Design the latch of a cable lock: it catches a pin by itself and lets go when a key is turned. Datum: base plate's face and centre.

- The pin lies along x at y 8, z 11.5. It is 6.5 mm across, with a groove 4 mm across from x −2.0 to −3.8. Its cone must be able to push the latch aside, towards −y.
- The lock body has an upright slot from x −3.4 to −2.0 and y −2.8 to 12.5. The wall at −2.0 backs the latch.
- The latch runs along y on rails at z 1.1, in a track 13.8 wide with its ceiling at 2.3 and its front stop at y 12. Behind, the housing's inner wall is a half circle of radius 8.45 about x 0, y −9.75.
- The key turns a 2.5 mm peg, 3 mm off the axis x 0, y −10.5, from the +x side to the −y side. It reaches down to z 0.7.
- A 3.2 mm spring at x 3, z 1.6 pushes forwards from a 1 mm post at y −2.9. Fitted length is 9.5 mm.

The pin pulls with 200 N. Yearly need: 200,000.

The pin sits about 10 mm above the track, so the latch is an L: a flat tail in the track and a tongue standing in the slot. One strip of 1 mm stainless 420 makes both. It is stamped, bent once at 1.5 mm radius and then hardened against wear by the pin.

The tongue is a fork with a 6.8 mm round mouth. It overlaps the pin by 1.2 mm. The pull shears it along about 8 mm of arc: 200 / 8 = 25 MPa. The horns end at y 7.2, short of the pin's axis, so a straight stroke draws them clear.

The peg works in a window 9.4 × 5.8 mm. After 0.5 mm of lost motion it draws the slider back 2.5 mm. The spare length lets the incoming pin push the slider without turning the plug.

A second window, 3.8 mm wide, boxes in the spring and leaves room for its post. A relief 1.6 mm wide frees the end of the bend.

CAD program (CadQuery, mm):

```python
"""Slider."""

import cadquery as cq
from math import radians, sin, sqrt

PLAY = 0.1
HOUSING_W = 20.5
HOUSING_L = 40
PLUG_Y = -10.5
PIN_Y = 8
PIN_Z = 11.5
BAY_BACK = -2.8
BARREL_END = -2
BREAK = 0.3
PEG_D = 2.5
PEG_OFFSET = 3
SLIDER_W, SLIDER_T, SLIDER_Z, SLIDER_FRONT, TAIL_R = 13.2, 1, 1.1, 12, 8
SLIDER_PLAY, TRACK_PLAY = 0.2, 0.3  # beside the tongue and under the track's ceiling; beside the tail
TONGUE_BACK, TONGUE_TOP, BEND_R, RELIEF = 0, 17, 1.5, 1.6
FORK_D, HORN_Y, SILL_Z = 6.8, 7.2, 6
WINDOW_W, WINDOW_L, CHANNEL_W, BAR_Y = 9.4, 5.8, 3.8, 6.6
SPRING_X = 3
POST_T = 1
CATCH_D = 4
KEY_POSE = 10
LOST_MOTION = PEG_OFFSET * sin(radians(KEY_POSE))
STROKE = PEG_OFFSET - LOST_MOTION
DRIVE_Y = PLUG_Y - LOST_MOTION - PEG_D / 2
ROUND_Y = (HOUSING_W - HOUSING_L) / 2
TAIL_Y = ROUND_Y + STROKE + 2 * PLAY
FORK_Y = PIN_Y - CATCH_D / 2 - PLAY / 2 + FORK_D / 2
TONGUE_X = BARREL_END - SLIDER_PLAY - SLIDER_T / 2
BEND_X, BEND_Z = TONGUE_X + SLIDER_T / 2 + BEND_R, SLIDER_Z + SLIDER_T + BEND_R
SEAT_Y = BAY_BACK - PLAY


def field(x0, x1, y0, y1, radius):
    """A rectangle between its sides."""
    return (
        cq.Workplane("XY", origin=(x0, y0, SLIDER_Z))
        .box(x1 - x0, y1 - y0, SLIDER_T, centered=False)
        .edges("|Z")
        .fillet(radius)
    )


def slider_tail():
    """The flat of the slider up to its bend, with the drive window and the spring's window.."""
    side = SLIDER_W / 2
    corner_y = TAIL_Y - sqrt(TAIL_R**2 - side**2)
    return (
        cq.Workplane("XY", origin=(0, 0, SLIDER_Z))
        .moveTo(-side, corner_y)
        .threePointArc((0, TAIL_Y - TAIL_R), (side, corner_y))
        .lineTo(side, SLIDER_FRONT)
        .lineTo(BEND_X, SLIDER_FRONT)
        .lineTo(BEND_X, TONGUE_BACK)
        .lineTo(BEND_X + SLIDER_T / 2, TONGUE_BACK)
        .lineTo(BEND_X + SLIDER_T / 2, TONGUE_BACK - RELIEF)
        .lineTo(-side, TONGUE_BACK - RELIEF)
        .close()
        .extrude(SLIDER_T)
        .edges("|Z")
        .filter(lambda e: e.Center().y < TONGUE_BACK - PLAY or e.Center().x > SPRING_X)
        .fillet(SLIDER_T / 2)
        .cut(field(-WINDOW_W / 2, WINDOW_W / 2, DRIVE_Y, DRIVE_Y + WINDOW_L, PEG_D / 2))
        .cut(field(SPRING_X - CHANNEL_W / 2, SPRING_X + CHANNEL_W / 2, SEAT_Y - POST_T - TRACK_PLAY, BAR_Y, BREAK))
    )


def slider_tongue():
    """The upright fork, in y and height. Its horns end short of the pin's axis, so that they draw clear of it.."""
    plane = cq.Workplane("YZ", origin=(TONGUE_X, 0, 0))
    fork = plane.center(FORK_Y, PIN_Z).circle(FORK_D / 2).extrude(SLIDER_T, both=True)
    return (
        cq.Workplane("YZ", origin=(TONGUE_X, 0, 0))
        .polyline([
            (TONGUE_BACK, BEND_Z),
            (SLIDER_FRONT, BEND_Z),
            (SLIDER_FRONT, SILL_Z),
            (HORN_Y, SILL_Z),
            (HORN_Y, TONGUE_TOP),
            (TONGUE_BACK, TONGUE_TOP),
        ])
        .close()
        .extrude(SLIDER_T / 2, both=True)
        .cut(fork)
        .edges("|X")
        .filter(lambda e: e.Center().z > BEND_Z + 1)
        .fillet(SLIDER_T / 2)
    )


def slider_bend():
    """The quarter bend between the flat and the tongue."""
    outer = BEND_R + SLIDER_T
    diagonal = sin(radians(45))
    return (
        cq.Workplane("XZ", origin=(0, TONGUE_BACK, 0))
        .moveTo(BEND_X - outer, BEND_Z)
        .threePointArc((BEND_X - outer * diagonal, BEND_Z - outer * diagonal), (BEND_X, BEND_Z - outer))
        .lineTo(BEND_X, BEND_Z - BEND_R)
        .threePointArc((BEND_X - BEND_R * diagonal, BEND_Z - BEND_R * diagonal), (BEND_X - BEND_R, BEND_Z))
        .close()
        .extrude(TONGUE_BACK - SLIDER_FRONT)
    )


result = slider_tail().union(slider_bend()).union(slider_tongue())
```
